- Job: hold the outer ring of a servo motor's front bearing against its shoulder, and carry the shaft seal.
- Datum: the front face of the housing's pilot; depths run rearward.
- Housing: recess 45 mm across, 2.7 mm deep, with four M2.5 threads in its floor on a 41 mm circle. Behind it lie an O-ring room 36.5 mm across, down to 4 mm, and the 35 mm bearing seat.
- O-ring: 35 × 1 mm.
- Bearing: outer ring 35 mm, front face at 5.5 mm, land from 29.4 mm diameter outward.
- Seal: 15 × 25 × 5 mm, pressed in from the front.
- Turning parts: up to 21.5 mm across, from 4.5 mm depth.
- Nothing may stand above the datum, except within 34 mm diameter, up to 5 mm.
- Thrust: 110 N outward.
- Hosed down, IP65.
- 20,000 a year.

The ring has to clamp the bearing, not the recess. Its flange is 2.3 mm thick in a 2.7 mm recess, so 0.4 mm stays open and the screws' force goes through the spigot to the outer ring at 5.5 mm.

The seal is 5 mm wide. A boss 30 mm across and 2 mm high gives it full depth, with a 1 mm lip behind it that ends at 4 mm, 0.5 mm short of the turning parts. Behind the lip the bore opens to 30 mm.

The screws are countersunk to stay below the datum. Their 5.6 mm sinks on the 41 mm circle run out over the 44.8 mm edge, so the pilot needs matching cuts.

The spigot, 34.95 mm, leaves the 1 mm O-ring a gap of 0.78 mm, a squeeze of 22 %.

It is turned from thick-walled 6061-T6 tube. Seal bore and spigot are cut in one chucking, which keeps the lip true to the bearing.

The model, in build123d:

```python
"""Bearing retainer. Clamps the front bearing's outer ring and carries the shaft seal. z = 0 is its face, flush with the pilot."""

import math
from build123d import *

PILOT_H = 3
LEAD_IN = 0.4
FRONT_BEARING = (15, 35, 11, 21.4)  # 6202
FRONT_BEARING_Z = 2.5
RETAINER_D = 44.8
RETAINER_T = 2.3  # stays 0.4 clear of the recess's floor, so that the screws clamp even the narrowest bearing
BOSS_D = 30
BOSS_H = 2
SEAL = (15, 25, 5)
SEAL_LIP_D = 20
RETAINER_RELIEF = 30  # clears the inner ring and the circlip
RETAINER_CIRCLE = 41
RETAINER_HOLE = 2.9
RETAINER_SINK = 5.6


def polar(radius, degrees):
    return radius * math.cos(math.radians(degrees)), radius * math.sin(math.radians(degrees))


RETAINER_SCREWS = [polar(RETAINER_CIRCLE / 2, 45 + 90 * k) for k in range(4)]


def half_section(*points):
    """A section (radius, z) to revolve about Z; a third number rounds that corner."""
    with BuildSketch(Plane.XZ) as section:
        with BuildLine():
            Polyline(*[p[:2] for p in points], close=True)
        make_face()
        for r, z, radius in (p for p in points if len(p) > 2):
            fillet(section.vertices().sort_by_distance((r, z, 0))[0], radius)
    return section.sketch


RETAINER_SPIGOT = FRONT_BEARING_Z + PILOT_H  # from the retainer's face to the outer ring that it clamps
RETAINER_SPIGOT_D = FRONT_BEARING[1] - 0.05

floor, c = SEAL[2] - BOSS_H, LEAD_IN
with BuildPart() as retainer:
    revolve(half_section((SEAL[1] / 2 + 0.3, -BOSS_H), (BOSS_D / 2 - c, -BOSS_H), (BOSS_D / 2, c - BOSS_H), (BOSS_D / 2, 0, 1), (RETAINER_D / 2 - 0.2, 0), (RETAINER_D / 2, 0.2), (RETAINER_D / 2, RETAINER_T),
                         (RETAINER_SPIGOT_D / 2, RETAINER_T), (RETAINER_SPIGOT_D / 2, RETAINER_SPIGOT - c), (RETAINER_SPIGOT_D / 2 - c, RETAINER_SPIGOT), (RETAINER_RELIEF / 2, RETAINER_SPIGOT),
                         (RETAINER_RELIEF / 2, floor + 1), (SEAL_LIP_D / 2, floor + 1), (SEAL_LIP_D / 2, floor), (SEAL[1] / 2, floor), (SEAL[1] / 2, 0.6 - BOSS_H)), Axis.Z)
    with Locations([Location((x, y, 0), (180, 0, 0)) for x, y in RETAINER_SCREWS]):
        CounterSinkHole(RETAINER_HOLE / 2, RETAINER_SINK / 2, depth=RETAINER_T, counter_sink_angle=90)

result = retainer.part
```
